In a welded robot frame, the wheel suspension hangs outside two lengthwise walls and tries to bend them inward. This part ties the walls together across a 490 mm gap, at two places, y = 96 and 252 mm behind the wheel axle. Each side's suspension pushes up with as much as 5.6 kN, 87 mm outboard of the wall's inner face. The part stands on a 4.76 mm base plate whose top is at z = 33 above the floor. Lift rods sweep overhead, down to z = 130, and a battery begins at y = 261. The frame works indoors; 600 pieces a year are required.

The moment to carry across is 5.6 kN × 87 mm = 0.49 kN m. An upright plate on the base plate is deep in the direction of that moment and thin along the robot, where the battery is close. I cut it from 4.76 mm S355 by laser and weld it to both walls and the base.

It rises to z = 124, which leaves 6 mm under the rods. Three 120 × 52 mm windows lighten it, with a 24 mm band above and 15 mm below. If one member had to take the whole moment, the bands, 71 mm apart, would carry 6.9 kN each. That is 96 MPa in the lower one, before counting the base plate's help.

The windows' corners are rounded at about R21 to keep the stress from peaking. Two tabs drop into the base plate's slots and hold the part upright for welding.

The part in CadQuery (millimetres):

```python
"""Middle member. It takes the moment of the wheel suspension across from wall to wall.

It is drawn lying flat: Y is the height z above the floor, X = 0 lies midway between the walls, and Z is the thickness.
"""

import cadquery as cq

RIB = 4.76
FLOOR_Z, BASE_T = 33, RIB  # top and thickness of the base plate
WEB_X = 245
MIDDLE_TOP = 124
MIDDLE_WINDOWS = [(x, 74) for x in (-150, 0, 150)]
WINDOW_W, WINDOW_H = 120, 52
TAB = (30, BASE_T - 0.5)
TABS = (-70, 70)  # places along the foot
WINDOW_CORNER = 25


# the plate with its round-cornered openings
plate = (
    cq.Workplane("XY")
    .moveTo(0, (FLOOR_Z + MIDDLE_TOP) / 2)
    .rect(2 * WEB_X, MIDDLE_TOP - FLOOR_Z)
    .pushPoints(MIDDLE_WINDOWS)
    .rect(WINDOW_W, WINDOW_H)
    .extrude(RIB)
    .edges("|Z and (not (<X or >X))")
    .fillet(min(WINDOW_CORNER, 0.4 * WINDOW_H, 0.4 * WINDOW_W))
)

# the tabs under the foot
tabs = (
    cq.Workplane("XY")
    .pushPoints([(x, FLOOR_Z - TAB[1] / 2) for x in TABS])
    .rect(*TAB)
    .extrude(RIB)
)

result = plate.union(tabs)
```
